- Spaces the rollers of a caster wheel and keeps them parallel. Loaded with its rollers, it must also hold together on the bench and while it is slid into the hub.
- Rollers: 12, hardened, 4 mm across and 34.8 long, on a pitch circle of 23.95 mm.
- Inside: a fixed sleeve, 19.9 across.
- Outside: the hub's bore, 28 across.
- Ends: two washers whose inner ends are 39.9 mm apart.
- Motion: driven round by the rollers at about 60 turns a minute. It carries no wheel load.
- Lithium grease for life, -15 to +50 °C.
- The rollers are pushed in by hand or by a simple machine, with no loose retaining pieces.
- Needed: 100,000 a year.

Snapping rollers in calls for a springy plastic that slides well, so the cage is injection moulded in acetal. It is 27.45 mm across and its bore is 20.45 at the narrow end, which leaves 0.27 mm or more to hub and sleeve. At 39.2 long it has 0.7 mm of play between the washers.

Twelve windows, 4.2 x 35.2 mm, give each roller 0.2 mm sideways and 0.4 lengthwise. A roller lies on a round floor and is held by short lips at both ends, 3.8 mm apart, so it snaps past 0.2 mm of plastic. The end rings are 2 mm wide.

Windows that all pointed outward would need twelve slides in the mould. Here they open toward four sides, three to each, so four slides do. A window at a slant to the radius has its lip on one wall only, with twice the reach.

Slots through the end rings let the mould form the lips' undersides. The bore widens by 0.35 mm in radius along its length, so that the core draws out.

CAD program (CadQuery, mm):

```python
"""Roller cage. The windows open toward four sides, three to each. A roller lies on its window's round floor, snapped in under lips at both ends."""

from math import cos, radians, sin, sqrt
import cadquery as cq

HUB_BORE = 28
SLEEVE_D = 19.9
ROLLER_D = 4
ROLLER_COUNT = 12
CAGE_T, CAGE_RING, CORE_DRAFT = 3.5, 2, 0.35
WINDOW_W, WINDOW_L, LIP_GAP, LIP_L, LIP_SLOT = 4.2, 35.2, 3.8, 2, 1.2
ROLLER_R = (SLEEVE_D + HUB_BORE) / 4
WINDOW_ANGLES = [90 * round(4 * i / ROLLER_COUNT) for i in range(ROLLER_COUNT)]
CAGE_R, CAGE_L = ROLLER_R + CAGE_T / 2, WINDOW_L + 2 * CAGE_RING


def window_plane(i):
    """Centred on the roller, with x toward the window's open side."""
    angle = radians(360 * i / ROLLER_COUNT)
    origin = (ROLLER_R * cos(angle), ROLLER_R * sin(angle), 0)
    return cq.Plane(origin=origin).rotated((0, 0, WINDOW_ANGLES[i]))


def cage_bore():
    return (
        cq.Workplane("XZ")
        .polyline([
            (0, -CAGE_L / 2),
            (CAGE_R - CAGE_T + CORE_DRAFT, -CAGE_L / 2),
            (CAGE_R - CAGE_T, CAGE_L / 2),
            (0, CAGE_L / 2),
        ])
        .close()
        .revolve(360, (0, 0, 0), (0, 1, 0))
    )


def cage_lips():
    """Place and reach of each lip: on both walls of a radial window, on the inner wall of a slanted one."""
    for i, way in enumerate(WINDOW_ANGLES):
        walls = [wall for wall in (1, -1) if wall * (360 * i / ROLLER_COUNT - way) <= 0]
        reach = (WINDOW_W - LIP_GAP) / len(walls)
        for wall in walls:
            place = (
                cq.Workplane(window_plane(i))
                .workplane(offset=WINDOW_L / 2 - LIP_L)
                .center(sqrt(reach * (ROLLER_D - reach)), wall * WINDOW_W / 2)
            )
            yield place, wall, reach


blank = cq.Workplane("XY").circle(CAGE_R).extrude(CAGE_L / 2, both=True)
cage = blank

floor_x = -sqrt(WINDOW_W**2 - LIP_GAP**2) / 2
for i in range(ROLLER_COUNT):
    window = (
        cq.Workplane(window_plane(i))
        .moveTo(WINDOW_W, 0)
        .lineTo(WINDOW_W, WINDOW_W / 2)
        .lineTo(0, WINDOW_W / 2)
        .tangentArcPoint((floor_x, LIP_GAP / 2), relative=False)
        .lineTo(-WINDOW_W, LIP_GAP / 2)
        .lineTo(-WINDOW_W, 0)
        .mirrorX()
        .extrude(WINDOW_L / 2, both=True)
    )
    cage = cage.cut(window)

for place, _, reach in cage_lips():
    lip = (
        place.center(CAGE_T / 2, 0)
        .rect(CAGE_T, 2 * reach)
        .extrude(LIP_L)
        .intersect(blank)
    )
    cage = cage.union(lip).union(lip.mirror("XY"))

cage = cage.cut(cage_bore())

# Through the end rings, under the lips.
for place, wall, _ in cage_lips():
    slot = (
        place.center(-CAGE_T / 2, -wall * LIP_SLOT / 2)
        .rect(CAGE_T, LIP_SLOT)
        .extrude(LIP_L + CAGE_RING)
    )
    cage = cage.cut(slot).cut(slot.mirror("XY"))

result = cage
```
